Small part, large number: 1,200 a year, ten in each vehicle. It sits on the inside of a formed ABS side cover and carries the ball stud by which the cover snaps onto a steel frame.

The cover's inner face is 8.6 mm from the frame when fitted. The frame has a rubber grommet in a 10 mm hole, and the grommet's rim stands 1.5 mm proud, 14 mm across. Your part must rest on that rim, so that the cover's own edge never touches the frame. The stud has an M4 thread that reaches 5.5 mm into your part. It lets go of the grommet at about 40 N, straight out, every time the cover is pulled off.

The cover's face is smooth and can't be pierced, since its outside is painted and seen.

The pad must hold 40 N on a smooth ABS face with no screw through it, so it is glued. Made of ABS too, it can be joined with solvent cement, which welds the two together. A diameter of 22 mm leaves 327 mm² of face after bore and chamfer, and 40 N loads it with only 0.12 MPa.

Its height is what is left between cover and grommet: 8.6 - 1.5 = 7.1 mm. Its face also covers the whole 14 mm rim.

A thread cut in ABS would wear out after a few removals. A 5 mm hole right through takes an M4 insert 6 mm long, melted in, and the stud screws into that.

The pads are turned, drilled and parted from rod, which needs no mould. Both outer edges have a 0.5 mm chamfer. During gluing the studs sit in a copy of the frame's holes, so that all five of a cover line up.

CAD program (build123d, mm):

```python
"""Cover pad."""

from math import cos, radians, tan
from build123d import *

HALF_W = 260
RIM_GAP = 0.2
POST_D = 22
INSERT_D = 5
GRIP_RIM = 1.5
WEB_X = 248
SIDE_DEPTH = HALF_W - WEB_X
SIDE_WALL = 3.6


def outline(corners, inset=0):
    """A face through corners (u, v) or (u, v, radius), anticlockwise; inset moves its edge inward."""
    points, bends = [Vector(c[0], c[1]) for c in corners], []
    for k, corner in enumerate(corners):
        a, b = (points[k] - points[k - 1]).normalized(), (points[(k + 1) % len(points)] - points[k]).normalized()
        hand, half = (1 if a.cross(b).Z > 0 else -1), radians(a.get_angle(b)) / 2
        inward = Vector(-a.Y - b.Y, a.X + b.X).normalized()
        tip = points[k] + inward * (inset / cos(half))
        r = corner[2] - hand * inset if len(corner) > 2 else 0
        bends.append((tip - a * r * tan(half), tip + inward * hand * r * (1 / cos(half) - 1), tip + b * r * tan(half)))
    edges = []
    for before, bend in zip([bends[-1], *bends], bends):
        if (bend[0] - before[2]).length > 1e-6:
            edges.append(Edge.make_line(before[2], bend[0]))
        if (bend[0] - bend[2]).length > 1e-6:
            edges.append(Edge.make_three_point_arc(*bend))
    return Face(Wire(edges))


def turned(profile, mode=Mode.ADD):
    """Revolves corners (radius, z), anticlockwise, about z."""
    revolve(Plane.XZ * outline(profile), Axis.Z, mode=mode)


height = RIM_GAP + SIDE_DEPTH - SIDE_WALL - GRIP_RIM

with BuildPart() as boss:
    turned([(INSERT_D / 2, 0), (POST_D / 2, 0), (POST_D / 2, height), (INSERT_D / 2, height)])
    chamfer(boss.edges().filter_by(GeomType.CIRCLE).group_by(SortBy.RADIUS)[-1], 0.5)

result = boss.part
```
